Design the threaded collar that a folding drone arm's locking nut pulls on. It sits on a 25 mm aluminium tube and must neither slide nor turn.

Distances run outward along the arm from the frame's clamping shoulder. Two tapered tongues on the frame end at 10 mm. The nut, when tight, has an M30 x 1.5 thread from 11 to 21 mm and an inner floor at 24 mm. The tube has a 3.1 mm hole in one side at 17 mm. The nut is of anodised 6061 and is tightened by hand to about 2 N m, thousands of times in dusty fields. The pivot further in is sized for the arm's bending, so count only the nut's pull here. We need 800 a year.

Two newton metres on a 30 mm thread pulls with about 2 / (0.2 × 0.030) = 330 N. Bonded over 25 mm diameter and 11 mm length, the sleeve has 860 mm² of glue, loaded to 0.4 MPa.

The 11 mm length fills the room between tongues and nut floor with 1.5 mm to spare at each end, so the nut always seats on the frame first. The bore is 25.2 mm, which leaves 0.1 mm all round for adhesive, and some 1.5 mm of wall remains under the thread.

It is turned and threaded from 6061 tube. Bare, its thread would gall on the aluminium nut, the sooner with dust in it, so the sleeve is hard-anodised. The thread is cut smaller by what the coat adds, and the pin's hole is masked to keep its size. Both ends of the thread are chamfered by 1 mm; the outer one starts the nut, which comes on by hand from outside. A hole at mid-length is reamed for a pressed 3 mm pin, which enters the tube's hole, places the sleeve and backs the glue. The pin has to end below the thread's root.

The model, in build123d:

```python
"""Arm sleeve. The arm nut's thread, pinned and bonded on the tube.

z runs outward along the arm; z = 0 is the sleeve's inner end, 11.5 mm out from the frame's clamping shoulder.
"""

from build123d import *

LEAD_IN = 0.5
GLUE_GAP = 0.1
PIN_PRESS = 0.02  # interference in a reamed hole
BASE = (Align.CENTER, Align.CENTER, Align.MIN)
TUBE_D = 25
NUT_THREAD = 30
SLEEVE_L = 11
PIN_D = 3


def outline(corners):
    """A flat face through corners (x, y) or (x, y, radius)."""
    face = Face(Wire.make_polygon([c[:2] for c in corners]))
    for corner in corners:
        if len(corner) > 2:
            face = face.fillet_2d(corner[2], [face.vertices().sort_by_distance(corner[:2])[0]])
    return face if face.normal_at().Z > 0 else -face


def half_section(corners):
    """Corners (radius, z), as the face that is revolved about z."""
    return Plane.XZ * outline(corners)


def polar(radius, angle):
    return Vector(radius, 0).rotate(Axis.Z, angle)


def radial(z, angle):
    """A place on the z axis, with its own z pointing outward at an angle from x."""
    return Plane((0, 0, z), z_dir=polar(1, angle)).location


r, b = NUT_THREAD / 2, TUBE_D / 2 + GLUE_GAP
with BuildPart() as sleeve:
    revolve(half_section([(b, 0), (r - 1, 0), (r, 1), (r, SLEEVE_L - 1), (r - 1, SLEEVE_L), (b + LEAD_IN, SLEEVE_L), (b, SLEEVE_L - LEAD_IN)]), Axis.Z)
    with Locations(radial(SLEEVE_L / 2, 0)):
        Cylinder((PIN_D - PIN_PRESS) / 2, NUT_THREAD, align=BASE, mode=Mode.SUBTRACT)

result = sleeve.part
```
